Design the rocker that carries one driven wheel and one front castor of a hospital robot. 400 a year, half for each side.

Datum: the axle, at the gearbox's mounting face.
- Gearbox: 50 mm pilot, 3 long; four M5 threads on a 70 circle, at 45 degrees.
- Wheel hub: 25 mm journal in two 6205 bearings, starting 10 and 42 mm out. The inner one takes the thrust.
- Pivot: 160 ahead; bushes 14 outside with 1 mm flanges, in a fork 60.2 wide, centred 29 out.
- Castor arm: its four spacers stand 18 above the axle line, with M8 screws 54 along by 40 across, centred 217 ahead and 29 out. A fixed 18 mm post passes up through that centre.
- Rubber stops: tops 31 below the axle line, 269 ahead and 53 behind. Swing 6 and 4 degrees.

Static loads are 540 N at the wheel and 410 N at the castor, 372 ahead; triple them for sills.

Hub and gearbox shaft share one axis, so I want both bearing seats, the pilot and the pivot bored in one set-up. That points to an arm milled from 6061 bar. It is 58 mm thick, which holds both bearings and fits the fork with the bush flanges.

Round the axle the arm is 62 mm high, to take the gearbox screws outside the 52 mm seats. Two grooves hold the inner bearing with circlips, and the outer one floats. Forward of that the arm is 36 mm high. At the pivot the castor's moment is 410 × 212 = 87 N m, and the section left beside the bore gives 7 MPa, or 22 over a sill. So there is room for four 22 mm lightening holes.

The tail is 30 mm high, which sets the 4 degrees at the rear stop. A 25 mm hole clears the post through the swing. The M8 threads run through from both faces, so the same arm turns over for the other side.

The part in CadQuery (millimetres):

```python
"""Swing arm. The origin is the brief's datum; z points out along the axle and -x ahead. y points up on one side of the robot and down on the other."""

import cadquery as cq

CLEAR = {3: 3.4, 4: 4.5, 5: 5.5, 6: 6.6, 8: 9, 10: 11}
PROP_Y = (-217, 130)
ARM_W = 58
ARM_BOSS = 31
ARM_NECK = 18
ARM_TAIL = 15
PIVOT_Y, NOSE_Y, TAIL_Y = -160, -284, 74  # the pivots lie so far forward that the tyres slide before a hard stop lifts the rear castors
GEAR_PILOT = 50
GEAR_PCD = 70
HUB_BEARING, HUB_BEARING_Z = (25, 52, 15), (10, 42)  # 6205
BORE_GROOVE = (55, 2.15)
PIN_BUSH = (14, 12, 20)
NOSE_SCREWS = (40, 54)
PROP_WAY = (25, 32)

ARM_HALF = [(TAIL_Y, ARM_TAIL, 3), (ARM_BOSS + 1, ARM_TAIL, 9), (ARM_BOSS + 1, ARM_BOSS, 6), (-ARM_BOSS - 1, ARM_BOSS, 10), (-60, ARM_NECK, 20), (NOSE_Y, ARM_NECK, 2)]
ARM_OUTLINE = [(x, y) for x, y, _ in ARM_HALF] + [(x, -y) for x, y, _ in ARM_HALF[::-1]]
ARM_GROOVES = (HUB_BEARING_Z[0] - BORE_GROOVE[1], HUB_BEARING_Z[0] + HUB_BEARING[2])
ARM_PILOT_L, ARM_LIGHTENING = 4, (22, (-266, -126, -98, -70))

part = cq.Workplane("XY").polyline(ARM_OUTLINE).close().extrude(ARM_W)
for x, y, r in ARM_HALF:
    part = (
        part.edges("|Z")
        .filter(lambda e: abs(e.Center().x - x) < 0.01 and abs(abs(e.Center().y) - y) < 0.01)
        .fillet(r)
    )

part = (
    part.copyWorkplane(cq.Workplane("XY", origin=(0, 0, ARM_W)))
    .pushPoints([(0, 0)])
    .hole(GEAR_PILOT)
    .pushPoints([(0, 0)])
    .hole(HUB_BEARING[1], ARM_W - ARM_PILOT_L)
    .pushPoints([(PIVOT_Y, 0)])
    .hole(PIN_BUSH[0])
    .pushPoints([(x, 0) for x in ARM_LIGHTENING[1]])
    .hole(ARM_LIGHTENING[0])
    .polarArray(GEAR_PCD / 2, 45, 360, 4)
    .hole(CLEAR[5])
)
for z in ARM_GROOVES:
    part = part.cut(cq.Workplane("XY", origin=(0, 0, z)).circle(BORE_GROOVE[0] / 2).extrude(BORE_GROOVE[1]))

nose = cq.Workplane("XZ", origin=(PROP_Y[0], ARM_NECK, ARM_W / 2))
part = part.cut(nose.circle(PROP_WAY[0] / 2).extrude(2 * ARM_NECK))
# both are tapped, as the arm is turned over for the other side
part = part.cut(nose.rarray(NOSE_SCREWS[1], NOSE_SCREWS[0], 2, 2).circle(8 / 2).extrude(2 * ARM_NECK))

result = (
    part.faces("<Z or >Z")
    .edges("%CIRCLE")
    .filter(lambda e: round(2 * e.radius()) in (GEAR_PILOT, HUB_BEARING[1], PIN_BUSH[0]))
    .chamfer(0.5)
)
```
